- Supports the free end of a tipping tray's hinge shaft; the driven end has its own frame.
- Datum: the floor plate's top, under the shaft. The shaft's axis is 102 mm up.
- Bearing: sealed ball bearing 12 x 24 x 6 mm. It goes in from the side that faces the tray's middle, and the shaft pushes it outward. The shaft's end reaches 2 mm past the bearing.
- Floor plate: 5.5 mm holes 10 mm to each side of the datum, across the shaft, for screws from below; one 4 mm dowel between them, 6 mm proud.
- Loads: 100 N across the shaft from tray and parcel, and 25 N along it when the robot brakes.
- Dry, dusty hall. 2,000 a year.

The load along the shaft decides here, since it bends an upright plate over its thin side. 25 N at 102 mm is 2.6 N·m.

I cut the stand from 10 mm 6061 aluminium, 36 mm wide, with a 14 x 60 mm slot to save weight. The two legs beside the slot are 11 mm each, so 22 × 10² / 6 = 367 mm³ carries it at 7 MPa.

The bearing's seat is 23.99 mm, a light press. It ends at a shoulder with a 20 mm hole, which takes the outward push and lets the shaft's end through. This seat and the foot are the only places that need machining after the laser.

Two M5 threads, 11 mm deep, hold the foot down. With a single dowel the stand can turn a little and settle to the shaft's line before the screws are tightened.

The part in CadQuery (millimetres):

```python
"""Hinge stand. It is drawn lying down: its height runs along y, from the floor plate's top at y = 14, and z points to the tray's middle."""

import cadquery as cq

SKIRT_Z = 10
HINGE_Z = 116
CHASSIS_T = 4
DECK = SKIRT_Z + CHASSIS_T  # top of the chassis
PLATE = 10
DOWEL_D = 4
DOWEL_FIT = 0.02
DOWEL_DEPTH = 7
STAND_R = 18
STAND_FEET = (-10, 10)
HINGE_BEARING, STAND_BORE, SEAT_GRIP = (12, 24, 6, 15.8), 20, 0.01  # 6901, in a K7 seat: bore, outside, width, inner ring
LEAD_IN = 0.4
FOOT_TAP = 11

stand = (
    cq.Workplane("XY")
    .moveTo(-STAND_R, DECK)
    .lineTo(STAND_R, DECK)
    .lineTo(STAND_R, HINGE_Z)
    .threePointArc((0, HINGE_Z + STAND_R), (-STAND_R, HINGE_Z))
    .close()
    .moveTo(0, 64)
    .slot2D(60, 14, 90)
    .extrude(PLATE)
)

# M5 threads in the foot and a hole for the dowel
foot = cq.Workplane("XZ", origin=(0, DECK, PLATE / 2))
stand = (
    stand.copyWorkplane(foot)
    .pushPoints([(along, 0) for along in STAND_FEET])
    .circle(5 / 2)
    .cutBlind(-FOOT_TAP)
    .copyWorkplane(foot)
    .circle((DOWEL_D + DOWEL_FIT) / 2)
    .cutBlind(-DOWEL_DEPTH)
)

# The room of a 6901 that goes into the plate from above until it is level with the top
stand = (
    stand.copyWorkplane(cq.Workplane("XY", origin=(0, HINGE_Z, PLATE)))
    .cboreHole(STAND_BORE, HINGE_BEARING[1] - SEAT_GRIP, HINGE_BEARING[2])
    .faces(">Z")
    .edges("%CIRCLE")
    .edges(cq.selectors.RadiusNthSelector(1))
    .chamfer(LEAD_IN)
)

result = stand
```
